A neon lamp in a television stands upright in a socket, and this piece holds the socket above the cabinet's wooden floor. Measured from the floor point under the lamp's axis, the socket's seat is 176.5 mm up, with M3 screws 21 mm to either side; a spinning hub ends 16 mm in front at 162.5 mm height, a 305 mm disc runs 26 mm in front, and the rear cover lies 23.5 mm behind. The floor is free for 98 mm of width. Two 180 V leads rise through the floor 8 mm to the right and must be kept from the disc; they need a terminal strip, with 2.2 mm screws 8 mm apart, 55 mm up, and a clip with a 2.9 mm screw 125 mm up. Plugging in a lamp pushes down with 40 N; 300 a year.

A tall, light post that also shields the leads suggests a channel. I bend it from 1.5 mm mild steel, cut flat, and zinc plate it. The web is 60 mm wide and stands in front of the lamp's axis, between disc and leads, 3.5 mm clear of the hub. The sides run 30 mm back and stiffen it.

At the top the web turns back into a 26 mm shelf for the socket. The 40 N push acts 12.5 mm from the web's face on a section 54 mm wide, so bending is 500 / 20 = 25 MPa, low for this steel.

Two feet turn outward to 92 mm overall, each with a 4 mm hole for a floor screw. They reach from ahead of the lamp's axis to behind it, so the push does not tip the post. Holes of 1.7 and 2.3 mm in the web take tapping screws for the strip and the clip.

CAD program (CadQuery, mm):

```python
"""Lamp bracket. A channel with two feet and a shelf; its web stands between the disc and the lamp's leads.

The origin is on the floor under the middle of the web's front face, 12.5 mm ahead of the lamp's axis.
Y runs up, Z to the back, and X to the left as seen from the cabinet's front, so the leads rise at X = -8.
LAMP_Y and POST_Y are measured back from the cabinet's front.
"""

import cadquery as cq

APOTHEM = 175
RIM = 3  # the cabinet's front and back panels stand this far beyond the covering on its walls
WALL_T = 9
COVER_T = 0.5
SHELL = APOTHEM - RIM - COVER_T
INSIDE = SHELL - WALL_T
SHEET_PILOT_22, SHEET_PILOT_29 = 1.7, 2.3
CLEAR_M3 = 3.4
CLEAR_35 = 4
SHEET_T = 1.5
LAMP_Y = 104.5
SOCKET_EAR_X = 21
SHELF_Z, SHELF_L = 14, 26
POST_Y, POST_W, POST_DEEP, POST_H = 92, 60, 30, INSIDE + SHELF_Z
POST_FOOT_X, POST_FOOT_L, POST_SCREW_X = 46, 24, 39
POST_SCREWS = [(x, POST_Y + POST_DEEP - POST_FOOT_L / 2) for x in (-POST_SCREW_X, POST_SCREW_X)]
STRIP_PITCH = 8
STRIP_SCREW_X = (-STRIP_PITCH / 2, STRIP_PITCH / 2)
LAMP_STRIP_H = 55
CLIP_SCREW_X = 10
POST_CLIP_H = 125


def bent(thickness, block, room, bends):
    """A sheet around the room in a block, bent at an inside radius of one thickness."""
    return block.edges(bends).fillet(2 * thickness).cut(room.edges(bends).fillet(thickness))


def post_pilots():
    """Diameter and place, for the lamp's terminal strip and the clip above it."""
    return [(SHEET_PILOT_22, (x, LAMP_STRIP_H)) for x in STRIP_SCREW_X] + [(SHEET_PILOT_29, (CLIP_SCREW_X, POST_CLIP_H))]


ends = 3 * SHEET_T
upright = (True, False, False)

channel_l = POST_H - 2 * ends
channel = bent(
    SHEET_T,
    cq.Workplane("XY", origin=(0, ends, 0)).box(POST_W, channel_l, POST_DEEP, centered=upright),
    cq.Workplane("XY", origin=(0, ends, SHEET_T)).box(
        POST_W - 2 * SHEET_T, channel_l, POST_DEEP - SHEET_T, centered=upright
    ),
    "|Y and <Z",
)

shelf_w = POST_W - 4 * SHEET_T
shelf = bent(
    SHEET_T,
    cq.Workplane("XY", origin=(0, POST_H - 2 * ends, 0)).box(shelf_w, 2 * ends, SHELF_L, centered=upright),
    cq.Workplane("XY", origin=(0, POST_H - 2 * ends, SHEET_T)).box(
        shelf_w, 2 * ends - SHEET_T, SHELF_L - SHEET_T, centered=upright
    ),
    "|X and >Y and <Z",
)

foot_x, foot_z = POST_W / 2 - SHEET_T, POST_DEEP - POST_FOOT_L
foot = bent(
    SHEET_T,
    cq.Workplane("XY", origin=(foot_x, 0, foot_z)).box(
        POST_FOOT_X - foot_x, 2 * ends, POST_FOOT_L, centered=False
    ),
    cq.Workplane("XY", origin=(foot_x + SHEET_T, SHEET_T, foot_z)).box(
        POST_FOOT_X - foot_x - SHEET_T, 2 * ends - SHEET_T, POST_FOOT_L, centered=False
    ),
    "|Z and <X and <Y",
)

bracket = channel.union(shelf).union(foot).union(foot.mirror("YZ"))

bracket = bracket.cut(
    cq.Workplane("XZ", origin=(0, 0, -POST_Y)).pushPoints(POST_SCREWS).circle(CLEAR_35 / 2).extrude(-SHEET_T)
)
bracket = bracket.cut(
    cq.Workplane("XZ", origin=(0, POST_H, LAMP_Y - POST_Y))
    .pushPoints([(-SOCKET_EAR_X, 0), (SOCKET_EAR_X, 0)])
    .circle(CLEAR_M3 / 2)
    .extrude(SHEET_T)
)
for d, place in post_pilots():
    bracket = bracket.cut(cq.Workplane("XY").pushPoints([place]).circle(d / 2).extrude(SHEET_T))

result = bracket
```
